Needed: 150 a year of the piece that closes the rear of a robot station's hollow base beam and passes the rear feet's load into it.

- The beam is a steel trough, 380 mm wide and 140 mm high outside, with 3 mm walls and 6 mm outside radii along its lower edges. A flat plate closes its top and runs over this piece.
- Two foot brackets are welded to the rear face. Each is 80 mm wide and 12 mm thick, centred 150 mm either side of the middle, with its underside 42 mm above the trough's lower edge.
- Each foot's spindle stands 40 mm behind the rear face. On an uneven floor one foot may carry 2.3 kN.
- It is welded all round and stands just above a floor that gets wet.

One foot's 2.3 kN, 40 mm behind the face, twists the piece with 92 N m. The bracket sits 48 mm up a height of 140 mm, so the larger share of the bending is 92 × 92 / 140 = 60 N m. Taken over the bracket's 80 mm width, a plate 10 mm thick sees 60,000 / 1,333 = 45 MPa. Plate of the trough's own 3 mm would see about 500 MPa and yield.

The outline repeats the trough, 380 x 140 mm, with 6 mm corners that follow its two lower bends. All four corners are alike, so the plate cannot be fitted upside down. At the top the trough's walls run square up to the flat plate, so the round corners there leave gaps of up to 0.8 mm into the hollow, and the weld all round must fill them. It is S235, which welds to the trough without special care. Laser cutting gives the finished outline in one step, with no holes and no folds.

The part in OpenSCAD (millimetres):

```openscad
/*
Spine end: the plate that closes the trough's rear.

The origin is the middle of the rear face, 70 mm above the trough's lower edge; x runs across, y up and z forward, toward the trough.
*/

$fn = 96;

base_top = 170;
base_clear = 22;
deck_t = 8;
spine_half = 190;
spine_wall = 3;
spine_plate = 10;
spine_high = base_top - deck_t - base_clear;


module spine_end() {
    linear_extrude(spine_plate)
        offset(r = 2 * spine_wall)
            square([2 * spine_half - 4 * spine_wall, spine_high - 4 * spine_wall], center = true);
}


spine_end();
```
